Small glass doors in an incubator close with a quarter-turn knob. The pane has no hole there, so something must carry the knob on the glass.

Datum: the knob's axis, seen from the front.

- Pane: its free edge is 22 mm to the left; it reaches 66 mm up and down.
- A fixed keeper on the door frame ends 26 mm to the left of the axis, in front of the pane. The pane swings out past it.
- The knob turns on a pressed-in post of 7.1 mm diameter and sweeps a radius of 38.5 mm. Its underside has a hollow of 39 x 17 mm, centred on the axis.
- It must stop at both ends of its 90° turn, against a pressed-in 3 mm pin.
- Turning takes up to 400 N mm.
- Humid air, ethanol, 130 °C when sterilising.
- 3,200 a year.

With no hole in the pane, the knob's pull has to spread over a bonded face. A flat disc of 1.5 mm 304, 78 mm across, gives about 40 cm² of it and backs the knob over most of its sweep.

A full circle would reach 39 mm to the left, behind the keeper, and the pane could not open. The disc is therefore cut straight at 22 mm, flush with the glass edge and 4 mm clear of the keeper.

The stop pin sits 6.9 mm to the right of the axis and 6.9 mm below it. With its 1.5 mm radius it reaches 8.4 mm both ways, and the hollow's long walls are 8.5 mm from the axis. So one wall meets the pin at the start of the turn and the other a quarter turn later.

Outline and both holes are laser cut; tumbling takes off the edges.

The part in build123d (millimetres):

```python
"""Knob disc."""

from build123d import *

T = 1.5
INNER_X = 6
GLASS = (500, 132)
KNOB_X = -222
KNOB_R = 39
KNOB_PIN = (6.9, -6.9)  # runs a quarter turn from wall to wall of the knob's hollow
CUT = Mode.SUBTRACT


def block(xs, ys, zs, mode=Mode.ADD):
    with Locations(tuple(sum(span) / 2 for span in (xs, ys, zs))):
        Box(*(abs(b - a) for a, b in (xs, ys, zs)), mode=mode)


def rod(d, z0, z1, spots=((0, 0),), plane=Plane.XY, mode=Mode.ADD):
    with Locations(*[plane.offset((z0 + z1) / 2).location * Pos(*spot) for spot in spots]):
        Cylinder(d / 2, abs(z1 - z0), mode=mode)


def holes(d, spots, plane=Plane.XY, depth=6):
    rod(d, -depth, depth, spots, plane, CUT)


with BuildPart() as p:
    rod(2 * KNOB_R, 0, T)
    block((-50, INNER_X - GLASS[0] / 2 - KNOB_X), (-50, 50), (0, T), CUT)
    holes(7.1, [(0, 0)])
    holes(3, [KNOB_PIN])

result = p.part
```
